Background: an exoskeleton's hip motors tip a crossbeam at the lower back, and the wearer's shoulder straps hold against it half a metre higher. The 3 mm back plate between them is far too limp. A pair of stiffeners, 120 a year, has to carry the moment up.

Distances run up from the crossbeam's middle and back from the plate's rear face.
- Crossbeam and lid reach 27.5 mm up and down from the middle and stand 23.1 mm high. M4 bolts come through them at 22.5 mm up and 22.5 mm down.
- M4 screws can come through the plate anywhere above the beam.
- At 499 mm up, a rear cover rests 17 mm off the plate and wants an M4 screw; another comes from the plate's side.
- Moment at the foot: 80 N m for each stiffener, tipping it backward or forward.
- Thickness: 20 mm at most, beside the electronics.

Bending stiffness grows with the cube of depth, so the rail stands on edge: 8 mm 7075 plate, profiled by milling. It is 32 mm deep at 65 mm up, clear of the beam, where 80 N m on 8 × 32² / 6 = 1,365 mm³ gives 59 MPa, and it tapers to 12 mm near the top as the moment falls.

The foot steps over the crossbeam and its lid. The step leaves the rail only 21.2 mm deep: 80 N m on 8 × 21.2² / 6 = 599 mm³ gives 134 MPa. Through the upper bolt's thread, which takes out half the thickness, it is about 175 MPa. 7075-T6 yields at about 500 MPa. The foot's two M4 threads are 45 mm apart, so each bolt sees at most 80 / 0.045 = 1.8 kN.

Five windows take out the middle of the web and leave 4 mm chords. At the first one the chords lie 27 mm apart: 3.0 kN on 32 mm² is 94 MPa. The shear, 80 / 0.5 = 160 N, also bends them: 80 N on each at 13 mm, on 8 × 4² / 6 = 21.3 mm³, adds 49 MPa and makes 143 MPa. Three threads for the plate's screws, at 70, 190 and 300 mm, sit in solid parts, clear of the windows.

The tip rises to 17 mm and is threaded right through, so it serves as the cover's post as well. The threads in the edges are tapped in a jig.

The part in CadQuery (millimetres):

```python
"""Spine rail. Carries one hip's torque from the crossbeam up to the harness. Its tip is a post for the rear cover.
x runs up from the crossbeam's middle, y back from the plate's rear face."""

import math
import cadquery as cq

PLATE_Y, PLATE_T = 161, 3  # front of the back plate behind the hip axis
ARM_RISE = 10  # the hip arms climb toward the crossbeam
PITCH = {3: 0.5, 4: 0.7, 5: 0.8, 6: 1, 8: 1.25, 10: 1.5}
TAP_DRILL = {3: 2.5, 4: 3.3, 5: 4.2, 6: 5, 8: 6.8, 10: 8.5}
CHIP_ROOM = 3


def polar(r, angle, centre=(0, 0)):
    return centre[0] + r * math.cos(math.radians(angle)), centre[1] + r * math.sin(math.radians(angle))


def about_y(half):
    return [*half, *((-x, y, *rest) for x, y, *rest in reversed(half) if x)]


BAR_PLAY = 0.1
LID_T = 3
EDGE_SCREWS = about_y([(215, 65), (176, 185), (162, 257), (157, 335), (161, 424), (121, 529)])
LEDGE_H = 16
COVER_GAP = 1
BEAM_FLOOR = 6
SLIDER_T = 14
ARM_KEY = 3
BEAM_T = BEAM_FLOOR + SLIDER_T + BAR_PLAY
ARM_END = PLATE_Y + PLATE_T + BEAM_FLOOR + ARM_KEY
BEAM_Y = round(ARM_END * math.sin(math.radians(ARM_RISE)))
BEAM_ROW = 22.5
RAIL_FOOT, RAIL_TIP = (100, BEAM_Y), EDGE_SCREWS[5]
RAIL_LENGTH, RAIL_T, RAIL_CHORD = math.dist(RAIL_FOOT, RAIL_TIP), 8, 4
RAIL_TAPER, RAIL_BOLTS, RAIL_SCREWS = ((65, 32), (480, 12)), (-BEAM_ROW, BEAM_ROW), (70, 190, 300)
RAIL_BOLT_THREAD, RAIL_SCREW_THREAD = 10.5, 8.5
RAIL_WINDOWS = [(92, 118), (146, 174), (206, 234), (256, 286), (312, 346)]


def outline(corners, thickness):
    """A plate about the XY plane, with its corners (x, y, radius) rounded."""
    plate = cq.Workplane("XY").polyline([corner[:2] for corner in corners]).close().extrude(thickness / 2, both=True)
    for x, y, *radius in corners:
        if radius:
            plate = plate.edges("|Z").edges(cq.selectors.NearestToPointSelector((x, y, 0))).fillet(radius[0])
    return plate


def tapped(body, points, size, face, depth):
    """Blind threads along y, with the tap drill's room below them."""
    return (
        body.copyWorkplane(cq.Workplane("XZ", origin=(0, face, 0)))
        .pushPoints(points)
        .cboreHole(TAP_DRILL[size], size, depth, depth + CHIP_ROOM * PITCH[size])
    )


(x0, y0), (x1, y1), seat, post = *RAIL_TAPER, BEAM_T + LID_T, LEDGE_H + COVER_GAP


def window_end(x):
    half = (y0 + (y1 - y0) * (x - x0) / (x1 - x0)) / 2
    return x, half, half - RAIL_CHORD


def window(a, b):
    """Two round ends joined by their outer tangents."""
    (xa, ya, ra), (xb, yb, rb) = a, b = window_end(a), window_end(b)
    slope = math.degrees(math.atan2(yb - ya, xb - xa))
    return (
        cq.Workplane("XY")
        .moveTo(xa, RAIL_CHORD)
        .lineTo(xb, RAIL_CHORD)
        .threePointArc(polar(rb, slope, b), polar(rb, 90 + 2 * slope, b))
        .lineTo(*polar(ra, 90 + 2 * slope, a))
        .threePointArc(polar(ra, 180 + slope, a), (xa, RAIL_CHORD))
        .close()
        .extrude(RAIL_T, both=True)
    )


rail = outline([(-29, seat), (33, seat, 8), (52, 0, 4), (RAIL_LENGTH + 5, 0), (RAIL_LENGTH + 5, post), (RAIL_LENGTH - 8, post), (x1, y1, 8),
                (x0, y0, 30), (26, 48, 20), (-29, 38, 3)], RAIL_T)
for a, b in RAIL_WINDOWS:
    rail = rail.cut(window(a, b))
rail = tapped(rail, [(x, 0) for x in RAIL_BOLTS], 4, seat, RAIL_BOLT_THREAD)
rail = tapped(rail, [(x, 0) for x in RAIL_SCREWS], 4, 0, RAIL_SCREW_THREAD)
rail = rail.copyWorkplane(cq.Workplane("XZ")).pushPoints([(RAIL_LENGTH, 0)]).hole(4, post)

result = rail
```
